- Lens for the position lamp under each arm of a small quadcopter, seen by the pilot from below and from the side. The lamp should read as a glowing patch, not a point.
- Datum: rotor axis, x outward along the arm, heights from the ground.
- It fills a window in a round pod of 14.6 radius, centred at height 26.7. The window runs from x = −3.4 to 12.4 and is 16.6 wide at height 22, with rounded corners; its sides narrow by 1° downward.
- Two pegs, 1.2 across, stand at (−0.5, ±10.1) on seats at height 21.
- The lamp's board goes on the same pegs afterwards, with its underside at 22.
- Fitted from inside the pod; knocks from grass and gravel must not push it in or out.
- 400,000 a year, four per aircraft.

A diffusing polycarbonate spreads the lamp's light over the whole surface and stands up to knocks. It is injection moulded, with a polished cavity for the outside.

The outer face is part of a ball of 14.8 mm radius, so it follows the pod and stands 0.2 mm proud of it. The outline leaves 0.1 mm all round in the window and narrows by 1° downward, which lets it drop in from inside and leave the mould. The wall is 1.0 mm. The inside is hollow up to the board, about 9 mm at the deepest, which gives the light distance to spread.

Two round-ended tabs, 3.2 mm wide and 1.0 thick, reach out to the pegs with 1.3 mm holes. They rest on the seats at 21 and bring the top to 22, where the board lies. The tabs reach past the window, so the dome cannot fall out; glue at the pegs holds it against a knock from below.

The part in build123d (millimetres):

```python
"""Light dome. Here x counts from the arm's folding axis, so the rotor axis stands at x = 49; heights are from the ground."""

import math
from build123d import *

THIN_WALL = 1.0
ARM_LENGTH = 49
BOWL_R = 14.6
BOWL_CENTRE = 26.7
DOME_OUTLINE = [(61.3, 3.2, 7.5), (56.6, 7.9, 8), (45.7, 8.5, 5)]
DOME_TOP, DOME_PEG, DOME_PEG_HOLE, DOME_TAB = 22, (48.5, 10.1), 1.3, 3.2
POD = (ARM_LENGTH, 0)


def tan(degrees):
    return math.tan(math.radians(degrees))


def pair(x, y):
    return [(x, y), (x, -y)]


def both_sides(half):
    """A whole outline, anticlockwise, from its left half listed front to rear."""
    return [*half, *((x, -y, r) for x, y, r in reversed(half))]


def moved_in(corners, inset):
    """Anticlockwise corners (u, v[, radius]) with every side moved inward."""
    result = []
    for a, b, c in zip([corners[-1], *corners], corners, [*corners[1:], corners[0]]):
        here = Vector(*b[:2])
        p, q = (here - Vector(*a[:2])).normalized(), (Vector(*c[:2]) - here).normalized()
        here += Vector(-p.Y - q.Y, p.X + q.X) * (inset / (1 + p.dot(q)))
        radius = b[2] if len(b) > 2 else 0
        result.append((here.X, here.Y, max(radius - inset * math.copysign(1, p.cross(q).Z), 0.4) if radius else 0))
    return result


def outline(corners, inset=0):
    """The closed line round these corners, each rounded by its radius."""
    corners, turns = moved_in(corners, inset), []
    for a, b, c in zip([corners[-1], *corners], corners, [*corners[1:], corners[0]]):
        here = Vector(*b[:2])
        p, q = (Vector(*a[:2]) - here).normalized(), (Vector(*c[:2]) - here).normalized()
        half = p.get_angle(q) / 2
        reach, bulge = b[2] / tan(half), b[2] / math.sin(math.radians(half)) - b[2]
        turns.append((here + p * reach, here + (p + q).normalized() * bulge, here + q * reach) if b[2] else (here,))
    edges = []
    for turn, following in zip(turns, [*turns[1:], turns[0]]):
        edges += [Edge.make_three_point_arc(*turn)] if len(turn) == 3 else []
        edges.append(Edge.make_line(turn[-1], following[0]))
    return Wire(edges)


def prism(line, z0, z1, draft=0):
    """An outline drawn from z0 to z1, narrowing toward z1 by the draft."""
    face = Face(Pos(0, 0, z0) * line)
    face = face if face.normal_at().Z * (z1 - z0) > 0 else -face
    return Solid.extrude_taper(face, Vector(0, 0, z1 - z0), draft) if draft else Solid.extrude(face, (0, 0, z1 - z0))


def ball(at, z, radius):
    return Solid.make_sphere(radius, Plane((*at, z), x_dir=(-1, 0, 0), z_dir=(0, 0, 1)))


def dome_prism(inset):
    return prism(outline(both_sides(DOME_OUTLINE), inset), DOME_TOP + bool(inset), BOWL_CENTRE - BOWL_R - 1, 1)


def dome_body(inset=0):
    return ball(POD, BOWL_CENTRE, BOWL_R + 0.2 - inset) & dome_prism(inset)


with BuildPart() as dome:
    add(dome_body())
    with BuildSketch(Plane.XY.offset(DOME_TOP)):
        with Locations((DOME_PEG[0], 0)):
            SlotCenterToCenter(2 * DOME_PEG[1], DOME_TAB, rotation=90)
        with Locations(*pair(*DOME_PEG)):
            Circle(DOME_PEG_HOLE / 2, mode=Mode.SUBTRACT)
    extrude(amount=-THIN_WALL)
    add(dome_body(THIN_WALL), mode=Mode.SUBTRACT)

result = dome.part
```
